The vacuum end of a ceramic insulator has to be closed round a live rod. Heights count from the ceramic's end face, plus toward the vacuum.

- Ceramic: face 10 across, bore 3.5, growth 7 ppm/K. A 0.1 layer of filler lies between it and the cap.
- Rod: 2.4 across, running right through, with its tip at 13. A wire clamp needs at least the last 8 free.
- Both joints are brazed in one vacuum run at 820 °C, with the vacuum end up. The rod's filler is a ring 0.15 thick and 0.8 high.
- The cap centres itself on the ceramic.
- 1 bar from the air side; 20 N on the rod's tip, along or across; 450 °C bakes.
- 800 a year.

The cap must follow the ceramic yet hold the rod firmly, so it is thin in one place and long in another. Kovar, at about 5.5 ppm/K, stays close to alumina.

The brim is 8 across and only 0.3 thick, so it yields to the ceramic as the braze cools. A 4.2 hub rises 3 above it, with a 0.4 radius at its foot, and leaves 9.6 of rod free for the clamp. Below the brim a 3.4 spigot, 1 long, centres the cap in the ceramic's bore.

The rod passes through a 2.45 bore. A 2.8 pocket, 0.8 deep in the hub's top, holds the filler ring, which runs down as it melts. Below the pocket 3.5 of bore is left as the brazed lap.

It is turned and reamed from bar, then held by the hub to cut the spigot and face the brim. Nickel plating lets the filler wet.

The part in OpenSCAD (millimetres):

```openscad
// Cap. Origin: the face that is brazed to the insulator.

$fn = 96;

JOINT_PLAY = 0.05;  // on the diameter, in brazed and welded seats
CERAMIC_PLAY = 0.1;  // on the diameter; metallising and nickel take 0.04 of it
INSULATOR_BORE = 3.5;  // open to the air, and too wide to draw filler
EDGE_BREAK = 0.1;
CAP_D = 8;
CAP_T = 0.3;
HUB_D = 4.2;
HUB_L = 3;
HUB_R = 0.4;
CAP_SPIGOT_L = 1;  // centres cap and washer in the insulator
PIN_D = 2.4;
PIN_RIBBON_T = 0.15;
PIN_RIBBON_W = 0.8;  // lies sunk in a pocket of the hub
CAP_BORE = PIN_D + JOINT_PLAY;
CAP_SPIGOT_D = INSULATOR_BORE - CERAMIC_PLAY;
POCKET_D = CAP_BORE + 2 * PIN_RIBBON_T + JOINT_PLAY;
EPS = 0.01;

module body() {
    rotate_extrude()
        polygon(concat(
            [
                [0, -CAP_SPIGOT_L],
                [CAP_SPIGOT_D / 2 - EDGE_BREAK, -CAP_SPIGOT_L],
                [CAP_SPIGOT_D / 2, -CAP_SPIGOT_L + EDGE_BREAK],
                [CAP_SPIGOT_D / 2, 0],
                [CAP_D / 2, 0],
                [CAP_D / 2, CAP_T]
            ],
            // fillet between cap and hub
            [for (a = [270:-5:180])
                [HUB_D / 2 + HUB_R + HUB_R * cos(a), CAP_T + HUB_R + HUB_R * sin(a)]],
            [
                [HUB_D / 2, CAP_T + HUB_L],
                [0, CAP_T + HUB_L]
            ]
        ));
}

difference() {
    body();

    // bore for the pin
    translate([0, 0, -CAP_SPIGOT_L - EPS])
        cylinder(d = CAP_BORE, h = CAP_SPIGOT_L + CAP_T + HUB_L + 2 * EPS);

    // pocket for the ribbon
    translate([0, 0, CAP_T + HUB_L - PIN_RIBBON_W])
        cylinder(d = POCKET_D, h = PIN_RIBBON_W + EPS);
}
```
